For 300 nitrogen dry cabinets a year, this part carries the controls inside the 6 mm right side wall, in dry gas, and keeps a sealing foam pad 3 mm thick against that wall. Back from the cabinet's front and up from the pad's centreline, M7 buttons pass at (44, -2) and (57.5, -2), an M8 socket at (85, -2), an 11.8 mm gas stem at (146, 7) and M3 clamping screws at (32, -12.5) and (135, 12.5). A cover, 39 x 36.5 mm inside and screwed from below at 48 and 116, 8.5 in, leaves ends open at 7 and 157: in from the pad and up, the front takes a 28 x 10 display at (18.5, 11) and, on M3, its 37 mm high board at (9, -13) and (29.5, -13), sensor finger hanging below, the rear a 0.1 kg valve at (17.5, 13.5) and (23.5, 0.5).

The controls need one face against the pad and two ends square to it, so I fold a U from 1 mm 304 sheet. Laser and press brake need no special tool at 300 a year. It is 150 mm long, 38.4 high and 35.9 deep, which leaves the cover 0.6 mm of play in height and depth.

Two 4.2 mm holes take blind clinched posts 10 mm long. Less 1 mm of sheet and 6 mm of wall, they hold the pad at 3 mm, and no thread leads through.

Lips 14 mm deep stiffen the pad's face between the posts, and the lower one has holes for the cover's clinch nuts. They are only 84 mm long. Their inner faces stand 36.4 mm apart, so the 37 mm board must go in ahead of them, where its finger can also hang out. Reliefs of 1.5 mm at their ends free the bends.

The display gets 0.4 mm a side.

CAD program (OpenSCAD, mm):

```openscad
// Chassis.

$fn = 96;
eps = 0.01;

M3_CLEAR = 3.4;
CLINCH_HOLE = 4.2;
BOX_FRONT = 7;
BOX_L = 150;
BOX_H = 41;
BOX_W = 37.5;
SHEET = 1;
BOX_MID = BOX_FRONT + BOX_L / 2;
BOX_BACK = BOX_FRONT + BOX_L;
COVER_PLAY = 0.6;
CHASSIS_H = BOX_H - 2 * SHEET - COVER_PLAY;
CHASSIS_W = BOX_W - SHEET - COVER_PLAY;
LIP_L = 84;
LIP_W = 14;
LIP_RELIEF = 1.5;
COVER_SCREW_PITCH = 68;
COVER_SCREW_IN = 8.5;
CORNER_R = 1.5;
BUTTONS = [[44, -2], [57.5, -2]];
SOCKET = [85, -2];
INLET = [146, 7];
BOX_SCREWS = [[32, -12.5], [135, 12.5]];
BUTTON_HOLE = 7.2;
SOCKET_HOLE = 8.2;
INLET_ROOM = 13;
DISPLAY_W = 28;
DISPLAY_H = 10;
DISPLAY_UP = 11;
DISPLAY_IN = 18.5;
DISPLAY_PLAY = 0.8;
BOARD_HOLES = [[-11, -13], [9.5, -13]];
VALVE_IN = 20.5;
VALVE_SCREWS = [[-3, -6.5], [3, 6.5]];

CHASSIS_HOLES = [
    [BUTTON_HOLE, BUTTONS],
    [SOCKET_HOLE, [SOCKET]],
    [INLET_ROOM, [INLET]],
    [CLINCH_HOLE, BOX_SCREWS]
];

function pair(pitch, middle = 0) = [middle - pitch / 2, middle + pitch / 2];

// Long block with its top on y = 0 and its corners rounded
module round_top(width, depth, r) {
    offset(r = r)
        translate([r - width / 2, -2 * depth])
            square([width - 2 * r, 2 * depth - r]);
}

// Section of a folded U: its back on y = 0, its legs down, inside radius t.
module channel(width, depth, t) {
    difference() {
        round_top(width, depth, 2 * t);
        translate([0, -t])
            round_top(width - 2 * t, depth, t);
        translate([-width, -3 * depth])
            square([2 * width, 2 * depth]);
    }
}

module holes(d, places) {
    for (place = places)
        translate(place)
            circle(d = d);
}

// Cutter through a sheet whose outer face is on z = 0
module through() {
    linear_extrude(2 * (SHEET + eps), center = true)
        children();
}

// Side view of the back and ends, with the free corners rounded
module end_outline() {
    offset(r = CORNER_R)
        translate([CORNER_R - CHASSIS_H / 2, CORNER_R - CHASSIS_W])
            square([CHASSIS_H - 2 * CORNER_R, CHASSIS_W]);
}

module back_and_ends() {
    difference() {
        intersection() {
            translate([BOX_MID, 0, 0])
                rotate([90, 0, 0])
                    linear_extrude(CHASSIS_H + 2, center = true)
                        channel(BOX_L, CHASSIS_W + 1, SHEET);
            translate([BOX_MID, 0, 0])
                rotate([90, 0, 90])
                    linear_extrude(BOX_L + 2, center = true)
                        end_outline();
        }
        for (y = pair(CHASSIS_H))
            translate([BOX_MID, y, 0])
                through()
                    square([LIP_L + 2 * LIP_RELIEF, 6 * SHEET], center = true);
    }
}

module lips() {
    translate([BOX_MID, 0, 0])
        rotate([90, 0, 90])
            linear_extrude(LIP_L, center = true)
                channel(CHASSIS_H, LIP_W, SHEET);
}

difference() {
    union() {
        back_and_ends();
        lips();
    }

    through()
        for (h = CHASSIS_HOLES)
            holes(h[0], h[1]);

    // Front end: display and board
    translate([BOX_FRONT, 0, -DISPLAY_IN])
        rotate([0, -90, 0])
            through() {
                translate([0, DISPLAY_UP])
                    square([DISPLAY_W + DISPLAY_PLAY, DISPLAY_H + DISPLAY_PLAY], center = true);
                holes(CLINCH_HOLE, BOARD_HOLES);
            }

    // Back end: valve
    translate([BOX_BACK, INLET[1], -VALVE_IN])
        rotate([0, -90, 0])
            through()
                holes(M3_CLEAR, VALVE_SCREWS);

    // Underside: cover screws
    translate([BOX_MID, -CHASSIS_H / 2, -COVER_SCREW_IN])
        rotate([90, 0, 0])
            through()
                holes(CLINCH_HOLE, [for (x = pair(COVER_SCREW_PITCH)) [x, 0]]);
}
```
